An insulating rod of cast epoxy moves the contact of a vacuum breaker. This part joins it to the contact's copper stem. Heights are from the epoxy rod's top face.

- The epoxy is cast round the lower end. The rod's head is 32 mm across over its top 26 mm, then narrows to 24 mm.
- The stem ends at 54 mm, with an M10 thread 25 mm deep. Its copper is soft from brazing.
- Once this part is cast in, a socket on the epoxy rod's lower end screws it tight in the stem. The torque passes through the resin.
- Under the stem a current strap, 8 mm thick, has to be clamped, with washers of 4 and 2.5 mm beneath it.
- The strap's fixed leg surrounds the part from 19 to 27 mm, with an 18 mm hole. The part moves down 9 mm through it and must not touch.
- Closed, it pushes with 1.9 kN; on opening it pulls.
- 10,000 operations at 12 kV.
- 4,500 a year.

Three jobs follow each other along one axis: hold in the resin, pass the strap, clamp the stem. All are round, so the stud is turned from C45 bar and zinc-plated.

The cast-in end is 16 mm across and 24 mm long, inside the rod's thick head, with 8 mm of resin round it. A waist of 12 mm locks it against the pull of opening. The push of 1.9 kN spreads over 201 mm², about 10 MPa in the resin. The buried tip tapers over its last 3 mm, as a square edge would strain the resin and raise the field.

Were this end plain and round, nothing but the resin's bond would keep it from turning while the rod is tightened. To clamp the strap with, say, 12 kN takes about 0.2 x 12 kN x 10 mm = 24 N m, and if the bond lets go, the stud spins and the strap stays loose. So the two 16 mm bands have a straight knurl of 1 mm pitch, 0.4 mm deep, from 1 to 6 mm and from 16 to 21 mm below the rod's top face. Its ridges keep flats of 0.2 mm, so that no knife edge stands in the resin. The torque is 3 kN at a radius of 8 mm. The resin in the 50 grooves takes it over 50 x 0.8 x 10 = 400 mm²: 7.5 MPa in shear, which cast epoxy bears well.

The nut cast into the rod's lower end, on which the socket turns, passes on the same 24 N m and is round in the resin too. Its designer is asked for the same knurl on its 20 mm bands.

The 16 mm shank has 1 mm of air all round in the strap's hole. It ends in a shoulder at 54 - 8 - 4 - 2.5 = 39.5 mm, which presses washers and strap against the stem.

Above that, the M10 thread enters the stem by 22 mm, over twice its diameter, because the copper is soft. It stops 3 mm short of the thread's end, so the shoulder clamps before the tip can touch bottom.

The model, in build123d:

```python
"""Rod stud."""

from math import dist
from build123d import *

STEM_LOW = 490
STUD_THREAD = (10, 25)
STRAP_T = 8
ROD_TOP = 436
ROD_INSERT = 24
ROD_STUD_D = 16
KNURL = (50, 0.4)  # grooves, and their depth; it keeps the stud from turning in the resin
ROD_STUD_TIP = STEM_LOW - ROD_TOP + STUD_THREAD[1] - 3  # short of the thread's end in the stem, so that it clamps the strap
CONICAL_WASHERS = {8: (18, 8.4, 2), 10: (23, 10.5, 2.5)}  # DIN 6796, pressed flat
PRESSURE_PLATE = (25, 10.5, 4)  # DIN 7349; it spreads the rod stud's pull over the soft strap
PRESSURE_PLATE_Z = STEM_LOW - STRAP_T - PRESSURE_PLATE[2]
ROD_SHOULDER_Z = PRESSURE_PLATE_Z - CONICAL_WASHERS[10][2]
ON_FLOOR = (Align.CENTER, Align.CENTER, Align.MIN)


def outline(*points):
    """A closed outline through (u, v) or (u, v, corner radius)."""
    with BuildSketch() as sketch:
        Polygon(*[p[:2] for p in points], align=None)
        for r in sorted({p[2] for p in points if len(p) > 2}):
            fillet([v for v in sketch.vertices() if any(p[2:] == (r,) and dist(p[:2], (v.X, v.Y)) < 0.001 for p in points)], r)
    return sketch.sketch


def spin(*points, mode=Mode.ADD):
    """Revolves an outline of (r, z) about z."""
    revolve(Plane.XZ * outline(*points), Axis.Z, mode=mode)


def rod(d, z0, z1, mode=Mode.ADD):
    with Locations((0, 0, min(z0, z1))):
        Cylinder(d / 2, abs(z1 - z0), align=ON_FLOOR, mode=mode)


def rod_anchor(d, face, way, mode=Mode.ADD):
    """The waisted end that is cast into the drive rod."""
    r = d / 2
    spin(*[(u, face + way * z) for u, z in ((0, 0), (r, 0), (r, 6), (r - 2, 8), (r - 2, 14), (r, 16), (r, ROD_INSERT - 3), (r - 3, ROD_INSERT), (0, ROD_INSERT))], mode=mode)


shoulder = ROD_SHOULDER_Z - ROD_TOP
with BuildPart() as part:
    rod_anchor(ROD_STUD_D, 0, -1)
    rod(ROD_STUD_D, 0, shoulder)
    rod(STUD_THREAD[0], shoulder, ROD_STUD_TIP)
    chamfer(part.edges().sort_by(Axis.Z)[-1], 1)
    with BuildSketch(Plane.XY.offset(-1)):
        with PolarLocations(ROD_STUD_D / 2, KNURL[0], 180 / KNURL[0]):
            RegularPolygon(KNURL[1], 4)
    extrude(amount=1 - ROD_INSERT, mode=Mode.SUBTRACT)  # cuts the two bands only, as the waist lies deeper

result = part.part
```
